Two of these fasten a rack unit to its rack, so 600 a year. Runners carry the weight. Each ear takes about 100 N when someone pushes a plug in at the rear.

Datum: x out from the case's side wall, y = 0 at the back of the front panel and negative into the rack, z = 0 at mid-height. The case is 149 mm high.

M4 nuts sit in the side wall at y -28, z 0 and ±45. The front panel is 3 mm thick, ends at x 25, and is held by M4 x 8 screws at x 17.5, z 0 and ±66.5. M5 rack screws pass at x 17.5, z ±50, where the panel is notched so that their heads bear on the ear. The ear's back must seat flat on the rack. The rack opening's edge is at x 10, and M4 screw heads are 3.1 mm high.

The front panel's screws set the thickness. An M4 x 8 goes through 3 mm of panel and 5 mm into the ear, so a 6 mm ear hides its end and the back stays flat on the rack. It also gives real thread in aluminium without inserts.

The section is an angle with a 25 mm face and a 40 mm leg, both 6 mm thick. I saw it from 6063-T6 profile at 149 mm, then drill, mill and tap it. Strength is no issue: 100 N × 14.5 mm over 149 × 6²/6 mm³ is under 2 MPa.

The leg and its screw heads stand 9.1 mm out from the wall, which just passes the opening at 10 mm. The rack slots are 10 mm wide and 7 mm high, so an M5 screw has 2.5 mm of play to each side and 1 mm up and down. All holes are symmetrical about mid-height, so one piece serves both sides.

The model, in build123d:

```python
"""Rack ear."""

from build123d import *

RIGHT = Vector(1, 0, 0)
FRONT = Vector(0, 1, 0)
CUT = Mode.SUBTRACT


def seats(out, points):
    """Places whose z axis points along out."""
    return [Plane(tuple(point), z_dir=out).location for point in points]


def on_rear(x, z, proud=0):
    return Plane.XZ.location * Pos(x, z, proud)


def pair(place, dx, dy, z=0):
    return [place * Pos(i * dx / 2, i * dy / 2, z) for i in (-1, 1)]


T = 1.5
CLEAR = {3: 3.4, 4: 4.5, 5: 5.5}
WIDTH, HEIGHT = 430, 149
SIDE_X = WIDTH / 2
PANEL_W, RACK_X, RACK_Z = 480, 465, 100  # JIS C 6010 rack face
RACK_SLOT = (10, 7)
PANEL_SCREW_PITCH = 66.5
EAR_W, EAR_L, EAR_T, EAR_HOLE_Y, WALL_SCREW_PITCH = PANEL_W / 2 - SIDE_X, 40, 6, 28, 45
EAR_HOLES = seats(RIGHT, [(EAR_T, -EAR_HOLE_Y, k * WALL_SCREW_PITCH) for k in (-1, 0, 1)])
EAR_THREADS = seats(FRONT, [(RACK_X / 2 - SIDE_X, 0, k * PANEL_SCREW_PITCH) for k in (-1, 0, 1)])
EAR_SLOTS = pair(on_rear(RACK_X / 2 - SIDE_X, 0), 0, RACK_Z)


def rounds(*steps, mode=Mode.ADD):
    """Cylinders on the z axis: (diameter, from, to)."""
    for d, low, high in steps:
        with Locations((0, 0, (low + high) / 2)):
            Cylinder(d / 2, high - low, mode=mode)


def holes(places, d, depth=T):
    with Locations(*places):
        rounds((d, -depth, 0), mode=CUT)


with BuildPart() as ear:
    with BuildSketch():
        Rectangle(EAR_W, EAR_T, align=(Align.MIN, Align.MAX))
        Rectangle(EAR_T, EAR_L, align=(Align.MIN, Align.MAX))
    extrude(amount=HEIGHT / 2, both=True)
    with BuildSketch(*EAR_SLOTS):
        SlotOverall(*RACK_SLOT)
    extrude(amount=EAR_T, mode=CUT)
    holes(EAR_HOLES, CLEAR[4], EAR_T)
    holes(EAR_THREADS, 4, EAR_T)

result = ear.part
```
